The front caster of a factory robot hangs on the end of a rocking steel arm. This part joins the two.

Datum: the caster's swivel axis, and the top face of its plate.
- Caster plate 96 x 74 mm, with four M6 holes at 76 (across) x 54.
- The arm is an 8 mm plate on edge, running fore and aft, 11 to 19 mm inboard of the axis. It covers the caster from 43 mm behind the axis to 9 mm ahead of it. Its edge may be cut to suit.
- All this passes up through a frame opening of 104 x 90 mm, centred 3 mm behind the axis. From its rear edge a 14 mm slot for the arm runs on to 77 mm behind the axis.
- Wheel load 240 N. The wheel trails 35 mm and can stand in any direction.
- Casters are changed from below; nobody can reach the top.

Yearly need: 600.

A flat plate does this, laser-cut from 4 mm S235, which welds straight to the arm. It follows the caster's 96 x 74 mm plate and adds a 6 mm heel at the back, so that the arm can be notched over it and welded both on top and against the heel's edge. At 96 x 80 mm it clears the frame opening by 4 mm at the sides and 5 mm at the ends.

The worst case is the wheel standing outboard: 240 N at 35 + 11 = 46 mm from the arm's face. Counting only the 52 mm that the arm covers, 240 x 46/(52 x 4²/6) = 80 MPa, a third of yield.

Four millimetres is little thread for M6, and the top can't be reached. The four holes are therefore 8.7 mm, for nuts pressed in from above that stay put when the caster is unscrewed.

The model, in build123d:

```python
"""Caster seat."""

from build123d import *

SIDES = (1, -1)
CUT = Mode.SUBTRACT
CLINCH = {3: (4.2, 6.3, 1.5), 4: (5.4, 7.9, 2), 5: (6.4, 8.7, 2), 6: (8.7, 11, 4)}  # shank, body, height


def grid(dx, dy, x=0, y=0):
    """The corners of a rectangle about (x, y)."""
    return [(x + a * dx / 2, y + b * dy / 2) for a in SIDES for b in SIDES]


CASTER_PLATE, CASTER_HOLES = (96, 74, 3), (76, 54)
BASE_T = 4
SEAT_HEEL = 6

with BuildPart() as seat:
    with BuildSketch():
        with Locations((0, -SEAT_HEEL / 2)):
            RectangleRounded(CASTER_PLATE[0], CASTER_PLATE[1] + SEAT_HEEL, 8)
        with Locations(*grid(*CASTER_HOLES)):
            Circle(CLINCH[6][0] / 2, mode=CUT)
    extrude(amount=BASE_T)

result = seat.part
```
